Three of these gears share the load in the last stage of a wheel gearbox.

- Mesh: a 24-tooth sun and a fixed 72-tooth ring, module 0.9, 20°, with 21.6 mm between sun and planet axes.
- Each planet turns on a hardened 10.01 mm pin, on 1.5 mm needles in two cages, each 10 mm long. The needles run directly in the gear.
- The cage's window is 21.8 mm between its cheeks. A washer 16 mm wide and 0.8 mm thick goes at each end, and must be kept central by the gear. Total end float: 0.2 mm.
- Tooth force at each of the two meshes: 347 N steady, 864 N at peak; the pin takes twice that. Teeth bend both ways.
- 450 rpm on the pin, greased for life.
- Lost motion matters, but ground teeth are beyond the budget.
- 6,000 a year.

Ring and sun leave room for (72 − 24) / 2 = 24 teeth. With a 20.6 mm face, the flanks against the sun see about 590 MPa steady and 930 at peak, and the bore is a needle race. Both call for a hard skin, so the gear is 16MnCr5: turned, hobbed, carburised, then ground in the bore and under the washers.

The teeth stay as hobbed. They are cut 0.035 mm thin, to leave room for growth in the quench.

The bore is 13.02 mm, which gives the needles 0.01 mm of play. Between bore and tooth roots the rim is 3.2 mm, about one and a half tooth heights, so it backs the teeth firmly.

Each end has a recess 16.2 mm wide and 0.3 mm deep that centres a washer. Between the recess floors the bore is exactly 20 mm long, the length of the two needle cages, and the washers keep them in.

The model, in build123d:

```python
"""Output planet."""

import math
from build123d import *

TIGHT = 0.01  # the pin is m6, so it is this much over PIN_D
EDGE = 0.2  # broken edge
MODULE = 0.9
PRESSURE_ANGLE = 20
OUT_THINNING = 0.035
NEEDLE_D = 1.5
NEEDLE_L = 10
NEEDLE_PLAY = 0.01
OUT_ROWS = 2
WASHER_D = 16
WASHER_SEAT = 0.3
WASHER_PLAY = 0.2
OUT_PLANET_TEETH = 24
OUT_FACE = OUT_ROWS * NEEDLE_L + 2 * WASHER_SEAT
PIN_D = 10
PLANET_BORE = PIN_D + TIGHT + 2 * NEEDLE_D + NEEDLE_PLAY


def polar(radius, degrees):
    return radius * math.cos(math.radians(degrees)), radius * math.sin(math.radians(degrees))


def half_section(points):
    with BuildSketch(Plane.XZ) as sketch:
        Polygon(*[(p[0] / 2, p[1]) for p in points], align=None)
        for d, z, size in (p for p in points if len(p) == 3):
            corner = sketch.vertices().sort_by_distance((d / 2, z, 0))[0]
            chamfer(corner, size) if size > 0 else fillet(corner, -size)
    return sketch.sketch


def flank(teeth, root_d, tip_d, thinning, count):
    """Points (radius, degrees from the tooth's middle) up an involute flank."""
    pitch_r, angle = MODULE * teeth / 2, math.radians(PRESSURE_ANGLE)
    base_r = pitch_r * math.cos(angle)
    start = max(base_r, root_d / 2)
    radii = [start + (tip_d / 2 - start) * k / (count - 1) for k in range(count)]
    involute = lambda a: math.tan(a) - a
    half = (math.pi * MODULE / 2 - thinning) / (2 * pitch_r) + involute(angle)
    return [(r, math.degrees(half - involute(math.acos(min(base_r / r, 1))))) for r in radii]


def toothed(teeth, root_d, tip_d, thinning):
    """A gear's outline, with a tooth on +x."""
    (r0, a0), (r1, a1), (r2, a2) = flank(teeth, root_d, tip_d, thinning, 3)
    step = 360 / teeth
    with BuildSketch() as sketch:
        with BuildLine():
            for mid in (k * step for k in range(teeth)):
                for side in (-1, 1):
                    ThreePointArc(polar(r0, mid + side * a0), polar(r1, mid + side * a1), polar(r2, mid + side * a2))
                    if r0 > root_d / 2:
                        Line(polar(root_d / 2, mid + side * a0), polar(r0, mid + side * a0))
                RadiusArc(polar(r2, mid - a2), polar(r2, mid + a2), -r2)
                Line(polar(root_d / 2, mid + a0), polar(root_d / 2, mid + step - a0))
        make_face()
    return sketch.sketch


def tip_d(teeth):
    return MODULE * (teeth + 2)


def cut_teeth(teeth, thinning, length):
    with BuildSketch() as gaps:
        Circle(tip_d(teeth))
        add(toothed(teeth, MODULE * (teeth - 2.5), tip_d(teeth) + 0.2, thinning), mode=Mode.SUBTRACT)
    extrude(gaps.sketch, amount=length, dir=(0, 0, 1), mode=Mode.SUBTRACT)


def planet_section(teeth, face):
    seat_d = WASHER_D + WASHER_PLAY
    return [(PLANET_BORE, WASHER_SEAT, EDGE), (seat_d, WASHER_SEAT), (seat_d, 0), (tip_d(teeth), 0, 0.3), (tip_d(teeth), face, 0.3),
            (seat_d, face), (seat_d, face - WASHER_SEAT), (PLANET_BORE, face - WASHER_SEAT, EDGE)]


teeth = OUT_PLANET_TEETH
thinning = OUT_THINNING
face = OUT_FACE

with BuildPart() as gear:
    revolve(half_section(planet_section(teeth, face)), Axis.Z)
    cut_teeth(teeth, thinning, face)

result = gear.part
```
